The underside of our target drone is also its battery door, and this is the plate for it. It closes the lower end of a tube, 76.2 mm square with 5 mm outer corners, and comes off downward for each battery change.

Two upright steel lugs belong to the door and catch the latch pins. Measured from the middle of the plate, they stand at 33.1 mm to the left and right, on the centre line. Each has a tenon pointing down, 8 mm long from front to back, 2 mm thick from left to right and 2 mm high.

The plate meets turf and stones in falls from 10 m, and may be hit by a 50 g net weight at 30 m/s. If the arms stop the craft first, battery and door together pull with about 940 N, shared by the two lugs. A foam pad is stuck to the inner face. Mass matters: stay under 100 g. Yearly need: 2,000.

Stones and net weights call for a hard face, and the 100 g limit for a thin one. Wear steel of 450 HB, 2 mm thick, weighs about 90 g at the full 76.2 mm square.

Between the lugs the plate bends like a beam 66 mm long: 940 x 66 / 8 = 7,760 N mm over a section modulus of 51 mm³ gives 150 MPa, far below this steel's yield.

Two slots of 8.2 x 2.2 mm take the tenons with 0.1 mm on each side, so the lugs are placed without a fixture for position. They are welded from below, and the weld is dressed flush. At 2 mm no preheat is needed, but the zone beside the weld softens and may crack, so the first plates are checked.

Everything is flat: laser cut slots and outline, tumble, weld, then powder coat the whole door.

The part in FreeCAD (millimetres):

```python
"""Bottom plate."""

import FreeCAD as App
import Part
from FreeCAD import Vector

BOX = 76.2
BOX_R = 5
TUBE_WALL = 3.2  # stock 3 x 1/8 inch square tube, its wall
BOTTOM_T = 2
INSIDE = BOX / 2 - TUBE_WALL
LUG_GAP = 0.8
TENON_W, TENON_PLAY = 8, 0.2
LUG_X = INSIDE - LUG_GAP - BOTTOM_T / 2


plate = Part.makeBox(BOX, BOX, BOTTOM_T, Vector(-BOX / 2, -BOX / 2, 0))
corners = [e for e in plate.Edges if e.BoundBox.ZLength > BOTTOM_T / 2]
plate = plate.makeFillet(BOX_R, corners)

slot_l = BOTTOM_T + TENON_PLAY
slot_w = TENON_W + TENON_PLAY
slots = [
    Part.makeBox(slot_l, slot_w, BOTTOM_T, Vector(x - slot_l / 2, -slot_w / 2, 0))
    for x in (-LUG_X, LUG_X)
]

result = plate.cut(slots)
Part.show(result)
```
